Each of the two posts that guide a mower's deck runs in a pair of linear ball bearings, and this part holds one pair in the frame. The bearings are 25 × 35 × 40 mm, with a static rating of 1,670 N each, and the post brings in 81 N·m when the deck grounds on level land, or 97 in the rare case that it does so down a steep bank. Taking the top of the frame's 66 mm ring as datum, the ring has a 41.5 mm bore and four M5 threads on a 50 mm circle, the housing below is 42 mm square inside, and the raised deck comes up to 89 mm below; the part must shift 0.5 mm sideways to meet its post before it is locked from above. It works among dust and wet clippings, and 600 are needed a year.

The moment decides the length. Two bearings with their centres 52 mm apart share 81 N·m as 81 / 0.052 = 1,560 N each, of 1,670. Closer together they would soon be overloaded: at 48 mm the force is already 1,690 N. The rare 97 N·m puts 1,870 N on each, and the deck's pull down the bank brings the lower one to 1,960, which can mark them; I accept that to keep the sleeve short.

That makes the sleeve 92 mm long with a bearing flush at each end. It hangs 84 mm below the ring, 5 short of the raised deck.

The body is 40 mm outside and 35 inside. This 2.5 mm wall sees most at the flange: with 1,960 N on the lower bearing and 1,770 on the upper, (1,960 × 64 − 1,770 × 12) / 2,600 = 40 MPa. A 63 mm flange, 8 mm thick, sits on the ring; its four 6 mm holes let the sleeve shift 0.5 mm round its M5 screws.

It is turned from free-cutting steel. Bore, body and flange seat are cut in one set-up, so that both bearings line up and stand square to the ring. It is zinc plated with the bore masked.

CAD program (build123d, mm):

```python
"""Guide sleeve. The underside of its flange is z = 0."""

from math import cos, radians, sin, tan
from build123d import *

EDGE = 0.5  # lead-in on turned edges
GUIDE_D, GUIDE_L, FLANGE_D, FLANGE_T, FLANGE_PCD = 40, 92, 63, 8, 50
BUSH_D = 35
GUIDE_PLAY = 1  # the holes are this much wider than the M5 screws, so that the sleeve shifts half of it each way to meet its post


def polar(centre, r, angle):
    return (centre[0] + r * cos(radians(angle)), centre[1] + r * sin(radians(angle)))


def rounded(corners, closed=True):
    """Edges through corners (x, y) or (x, y, radius)."""
    points, spans = [Vector(*c[:2]) for c in corners], []
    for k, (p, c) in enumerate(zip(points, corners)):
        if len(c) < 3 or not c[2]:
            spans.append([p])
            continue
        u, v = (points[k - 1] - p).normalized(), (points[(k + 1) % len(points)] - p).normalized()
        half = radians(u.get_angle(v)) / 2
        spans.append([p + u * c[2] / tan(half), p + (u + v).normalized() * c[2] * (1 / sin(half) - 1), p + v * c[2] / tan(half)])
    edges = []
    for k, span in enumerate(spans):
        if (k or closed) and (span[0] - spans[k - 1][-1]).length > 1e-6:
            edges.append(Edge.make_line(spans[k - 1][-1], span[0]))
        if len(span) == 3:
            edges.append(Edge.make_three_point_arc(*span))
    return edges


def outline(*corners):
    area = sum(a[0] * b[1] - a[1] * b[0] for a, b in zip(corners, corners[1:] + corners[:1]))
    return Face(Wire(rounded(corners if area > 0 else corners[::-1])))


def turned(*profile):
    """A solid of revolution about z from corners (radius, z)."""
    return Solid.revolve(Plane.XZ * outline(*profile), 360, Axis.Z)


GUIDE_SCREWS = [polar((0, 0), FLANGE_PCD / 2, a) for a in range(45, 360, 90)]

b, r, f, end = BUSH_D / 2, GUIDE_D / 2, FLANGE_D / 2, FLANGE_T - GUIDE_L
with BuildPart() as sleeve:
    add(turned((b + EDGE, end), (r - EDGE, end), (r, end + EDGE), (r, 0), (f, 0), (f, FLANGE_T - EDGE), (f - EDGE, FLANGE_T), (b + EDGE, FLANGE_T), (b, FLANGE_T - EDGE), (b, end + EDGE)))
    with Locations(*[(*p, FLANGE_T) for p in GUIDE_SCREWS]):
        Hole((5 + GUIDE_PLAY) / 2, FLANGE_T)

result = sleeve.part
```
